People should see from the front and both sides that the truck is live. A strip of green LED tape runs round its nose, and we need the lens that covers it, 150 a year.

The tape lies on a steel skirt and is 2.5 thick and 32 high. In plan the skirt has a 480 mm straight front, corners of 142 mm outside radius, and straight flanks. Along the front the tape's lower edge is 287 above the floor. From the start of each corner its edges climb on a 685 mm radius, measured along the surface. It ends 69 mm behind each corner, and a wall begins at 78.

The front cover's lower edge runs above it, at 324 along the front and climbing alike. Its outer face is 8 mm outside the skirt's. Expect knocks from pallets and wiping with cleaners.

Green acrylic passes the light and colours it through, so scratches don't show as white paint would. The band is 6 mm thick to take knocks. On the 2.5 mm tape that puts its face 0.5 mm outside the cover.

It is 41 high, from 281 to 322 along the front. Along the front it overlaps the tape by 6 mm below and 3 mm above, and stays 2 under the cover. Round each corner its surface lies further out than the tape's and is 6.7 mm longer, so it climbs sooner. By the tape's rear ends it has climbed 3.2 mm more than the tape. With only 3 mm of overlap below along the front, 0.2 mm of tape would show there; the 6 mm leave 2.8. At the rear it runs 3 mm past the tape and stops 6 before the wall.

I cut it flat by laser, nearly 1.1 m long, with the climbing edges already in the outline. Then it is bent hot over a form. Bent cold to the corner's mean radius of 147.5 mm, the surface would see 3,200 x 3/147.5 = 65 MPa, close to acrylic's strength, and cleaners would craze it. One piece leaves no joint at the corners, where the knocks come.

CAD program (CadQuery, mm):

```python
"""Light band."""

import math
import cadquery as cq

HALF_W, NOSE_R = 390, 150
CORNER_X = HALF_W - NOSE_R
SWEEP_R = 685  # from the nose's corners on, the edges of cover, band and skirt rise on this radius
COVER_T = 2
WALL_T = 6
INNER_X = HALF_W - COVER_T - WALL_T  # inside of the side walls
SKIRT_INSET = HALF_W - INNER_X
BAND_LOW, BAND_HIGH, BAND_END, BAND_T, TAPE_T = 281, 322, 222, 6, 2.5  # 6 under the tape's edge in front, as the band climbs sooner round the corners


def rise(run):
    """How far a swept edge has risen, run mm after the start of the nose's corner."""
    return SWEEP_R - math.sqrt(SWEEP_R**2 - run**2)


def swept(level, inset, thickness, y):
    """The point (y, z) of a swept edge on the flat side of a skin."""
    return y, level + rise((NOSE_R - inset - thickness / 2) * math.pi / 2 + y - NOSE_R)


def nose_skin(inset, thickness, low, high, end):
    """A skin round the nose between two swept edges, which end at y = end."""
    middle = NOSE_R - inset - thickness / 2
    outer, inner = middle + thickness / 2, middle - thickness / 2
    diagonal = math.sqrt(0.5)

    sections = []
    for step in range(-1, 10):
        angle = step * math.pi / 16
        across = cq.Plane(
            origin=(CORNER_X, NOSE_R, 0),
            xDir=(math.sin(angle), -math.cos(angle), 0),
            normal=(-math.cos(angle), -math.sin(angle), 0),
        )
        foot, head = low + rise(middle * angle), high + rise(middle * angle)
        section = cq.Workplane(across).center(middle, (foot + head) / 2).rect(thickness + 6, head - foot)
        sections.append(section.val())

    corner = (
        cq.Workplane("XY", origin=(CORNER_X, NOSE_R, low - 10))
        .moveTo(0, -outer)
        .threePointArc((outer * diagonal, -outer * diagonal), (outer, 0))
        .lineTo(inner, 0)
        .threePointArc((inner * diagonal, -inner * diagonal), (0, -inner))
        .close()
        .extrude(high - low + 100)
        .intersect(cq.Workplane(obj=cq.Solid.makeLoft(sections)))
    )

    bottom, top = (
        [swept(level, inset, thickness, y) for y in (NOSE_R, (NOSE_R + end) / 2, end)]
        for level in (low, high)
    )
    side = (
        cq.Workplane("YZ")
        .workplane(offset=HALF_W - inset - thickness / 2)
        .moveTo(*bottom[0])
        .threePointArc(bottom[1], bottom[2])
        .lineTo(*top[2])
        .threePointArc(top[1], top[0])
        .close()
        .extrude(thickness / 2, both=True)
    )

    front = (
        cq.Workplane("XY")
        .box(2 * CORNER_X, thickness, high - low)
        .translate((0, inset + thickness / 2, (low + high) / 2))
    )
    return corner.union(side).mirror("YZ", union=True).union(front)


result = nose_skin(SKIRT_INSET - TAPE_T - BAND_T, BAND_T, BAND_LOW, BAND_HIGH, BAND_END)
```
